A drone's user changes propellers with bare fingers. This part locks a propeller's hub to the driver on the rotor shaft.

Datum: rotor axis; height 0 at the underside of the driver's shoulder.

- The driver's neck is 6.8 mm across below the shoulder, which is 8 mm across; both have two flats, 5 mm apart. Two catches on the neck's opposite round sides, 1.5 mm wide, reach 3.7 mm from the axis with tops at -0.95 mm. The part snaps on over them from below, then stays and turns there.
- The hub has two opposite feet, 3.2 mm wide, reaching 5.2 mm from the axis, from +0.05 to +0.90 mm. Their stems lie beside the driver's flats and stay within 3.8 mm of the axis. The hub's underside is at +1.8 mm.
- Lift of 1.2 N on the feet. The driver takes the torque.
- It must not work loose with either sense of rotation.
- Less than half a turn from locked to free, with definite ends.
- 400,000 a year.

The part has to snap over catches once and click at every propeller change, so it needs a tough, springy plastic: moulded PA6.

It is a cup 14 mm across and 2.6 mm high with a 0.85 mm floor. Two lips reach in to 4.25 mm from the axis and overlap the feet by 0.95 mm, with about 0.1 mm of clearance above them. A stop beside each lip ends the turn, which is 124 degrees in all.

A slit frees a finger of the wall on each side. Its pip stands 0.3 mm into the foot's path and clicks in behind it, so vibration in one sense meets the stop, and in the other has to bend the finger first.

Windows in the floor do three jobs. Blades of the mould pass through them to form the lips' undersides without slides. They free the fingers from the floor. And they leave narrow bands round the centre hole, which stretch over the catches.

Outside are grip notches and a tab for the finger.

The part in CadQuery (millimetres):

```python
"""Lock ring. Height 0 is the underside of its floor, 0.9 mm below the brief's datum."""

import math
import cadquery as cq

ADAPTER_NECK = 6.8
RING_D = 14
RING_FLOOR = 0.85
RING_H = 2.6
RING_TEETH = 28
LIP_R = 4.25
FOOT_R = 5.2
FOOT_H = 0.85


def on_arm(heading, s):
    """The point in the plan that lies s out from the axis along a heading in degrees."""
    return (s * math.cos(math.radians(heading)), s * math.sin(math.radians(heading)))


def sector(r0, r1, a0, a1, foot, tip):
    """A part of a ring between two angles and two heights, and the same part opposite."""
    middle = (a0 + a1) / 2
    part = (
        cq.Workplane("XY", origin=(0, 0, foot))
        .moveTo(*on_arm(a0, r0))
        .lineTo(*on_arm(a0, r1))
        .threePointArc(on_arm(middle, r1), on_arm(a1, r1))
        .lineTo(*on_arm(a1, r0))
        .threePointArc(on_arm(middle, r0), on_arm(a0, r0))
        .close()
        .extrude(tip - foot)
    )
    return part.union(part.rotate((0, 0, 0), (0, 0, 1), 180))


RING_BORE = FOOT_R + 0.3
LIP_ANGLES = (40, 71)
FINGER_ROOT, FINGER_TIP, FINGER_SLIT, PIP_ANGLE, PIP_D = -32, 2.75, 0.9, 21, 1.3

# The toothed wall, with its tab
notches = cq.Workplane("XY").polarArray(RING_D / 2 + 0.15, 0, 360, RING_TEETH).circle(0.45).extrude(RING_H)
tab = cq.Workplane("XY").center(*on_arm(110, RING_D / 2)).slot2D(3.2, 2.4, 110).extrude(RING_H)
wall = (
    cq.Workplane("XY")
    .circle(RING_D / 2)
    .extrude(RING_H)
    .cut(notches)
    .union(tab)
    .cut(cq.Workplane("XY").circle(RING_BORE).extrude(RING_H))
)

# The floor reaches the wall only between the windows
inside = (
    cq.Workplane("XY")
    .circle(LIP_R)
    .circle((ADAPTER_NECK + 0.15) / 2)
    .extrude(RING_FLOOR)
    .union(sector(LIP_R - 0.3, RING_BORE + 0.1, LIP_ANGLES[1], FINGER_ROOT + 180, 0, RING_FLOOR))
)

# Each lip has a window under it and a stop at one end
inside = inside.union(
    sector(LIP_R, RING_BORE + 0.1, LIP_ANGLES[1], LIP_ANGLES[1] + 12, RING_FLOOR, RING_H)
).union(sector(LIP_R, RING_BORE + 0.1, *LIP_ANGLES, RING_FLOOR + FOOT_H + 0.22, RING_H))

# At its other end a slit frees a finger of the wall, whose pip clicks in behind the hub's foot
slits = (
    cq.Workplane("XY")
    .pushPoints([(way * (LIP_R + 1.6), way * (FINGER_TIP + FINGER_SLIT / 2)) for way in (1, -1)])
    .rect(4, FINGER_SLIT)
    .extrude(RING_H)
)
pips = (
    cq.Workplane("XY")
    .pushPoints([on_arm(turn + PIP_ANGLE, RING_BORE + 0.05) for turn in (0, 180)])
    .circle(PIP_D / 2)
    .extrude(RING_H)
)

result = wall.union(inside).cut(slits).union(pips)
```
